- Skirt panel that wraps one corner of a mobile robot's base. Seen from ahead of the robot, one sits at the front right, and the same part, turned half round, at the rear left.
- Datum: base centre and floor. The base's outer outline is 596 × 760 mm with 22 mm corner radii.
- Fixed to two upright posts with M3 threads at 67 and 119 mm height: on the front face 102 mm from the centreline, on the side face 27 mm ahead of centre.
- The posts' seats start 95 mm from the centreline at the front and 20 mm ahead of centre at the side; they are set back to suit the panel.
- The deck's underside is 169 mm up, and its edge lies 2 mm inside the base's outline. Keep at least 20 mm off the floor.
- A display, or a charging plate at the rear, shows a 93 × 51 mm face centred 207 mm from the centreline and 78 mm up. The display is glued to the panel's back and comes off with it, on its cable; the charging plate has its own bracket.
- Takes knocks from feet and trolleys; must come off for service.
- 200 a year.

One folded sheet can cover the front, the corner and the side, so no seam falls on the corner that gets hit. I use 1.9 mm 5052 aluminium, which takes the bend without cracking. The corner is rolled to 20.1 mm inside, which gives the 22 mm outer radius.

The panel runs from 24 to 170 mm above the floor. Its top edge overlaps the deck by 1 mm and hides that joint. It starts 96 mm from the centreline and ends 21 mm short of the side's centre, so each end lies on its post's seat.

Two 3.4 mm holes sit 6 mm in from each end, in line with the posts' threads, and four screws release the panel. The window is 94 × 52 mm, leaving 0.5 mm all round the display or charging face. Outline, window and holes are laser-cut flat before bending, and powder coat finishes the panel.

CAD program (FreeCAD, mm):

```python
"""Window panel. x runs across from the base's centreline, y up from the floor, and z forward from the front's inner face, 378.1 ahead of the base's centre."""

import math
import FreeCAD as App
import Part
from FreeCAD import Vector

BASE_W, BASE_L, BASE_R = 596, 760, 22
SKIRT_Z0, SKIRT_Z1 = 24, 170

PANEL_T = 1.9
POST_X = 75
POST_GAP = 42
PANEL_SCREW_Z = (67, 119)
PANEL_SCREW_X = 27
DISPLAY_AT, DISPLAY = (207, 78), (94, 52)

edge, margin = POST_X + POST_GAP / 2, PANEL_SCREW_X - POST_GAP / 2
start = BASE_W / 2 - BASE_R
side = BASE_W / 2
bend_z = PANEL_T - BASE_R
end = PANEL_T - BASE_L / 2 + POST_GAP / 2


def at(x, z):
    return Vector(x, SKIRT_Z0, z)


def bend_arc(radius):
    """The panel's corner, from the front round to the side."""
    reach = radius * math.sqrt(0.5)
    return Part.Arc(at(start, bend_z + radius), at(start + reach, bend_z + reach), at(start + radius, bend_z)).toShape()


# The bent sheet, seen from above
section = Part.Wire([
    Part.LineSegment(at(edge, PANEL_T), at(start, PANEL_T)).toShape(),
    bend_arc(BASE_R),
    Part.LineSegment(at(side, bend_z), at(side, end)).toShape(),
    Part.LineSegment(at(side, end), at(side - PANEL_T, end)).toShape(),
    Part.LineSegment(at(side - PANEL_T, end), at(side - PANEL_T, bend_z)).toShape(),
    bend_arc(BASE_R - PANEL_T),
    Part.LineSegment(at(start, 0), at(edge, 0)).toShape(),
    Part.LineSegment(at(edge, 0), at(edge, PANEL_T)).toShape(),
])
panel = Part.Face(section).extrude(Vector(0, SKIRT_Z1 - SKIRT_Z0, 0))

# Only the four outer corners have edges as long as the sheet is thick
panel = panel.makeFillet(8, [e for e in panel.Edges if abs(e.Length - PANEL_T) < 1e-6])

# Display window
window = Part.makeBox(DISPLAY[0], DISPLAY[1], PANEL_T + 2,
                      Vector(DISPLAY_AT[0] - DISPLAY[0] / 2, DISPLAY_AT[1] - DISPLAY[1] / 2, -1))
window = window.makeFillet(1.5, [e for e in window.Edges if e.BoundBox.ZLength > 1])

# Screw holes, through the front and through the side
openings = [window]
for y in PANEL_SCREW_Z:
    openings.append(Part.makeCylinder(3.4 / 2, PANEL_T + 2, Vector(edge + margin, y, -1)))
    openings.append(Part.makeCylinder(3.4 / 2, PANEL_T + 2, Vector(side - PANEL_T - 1, y, end + margin), Vector(1, 0, 0)))

result = panel.cut(openings)
Part.show(result)
```
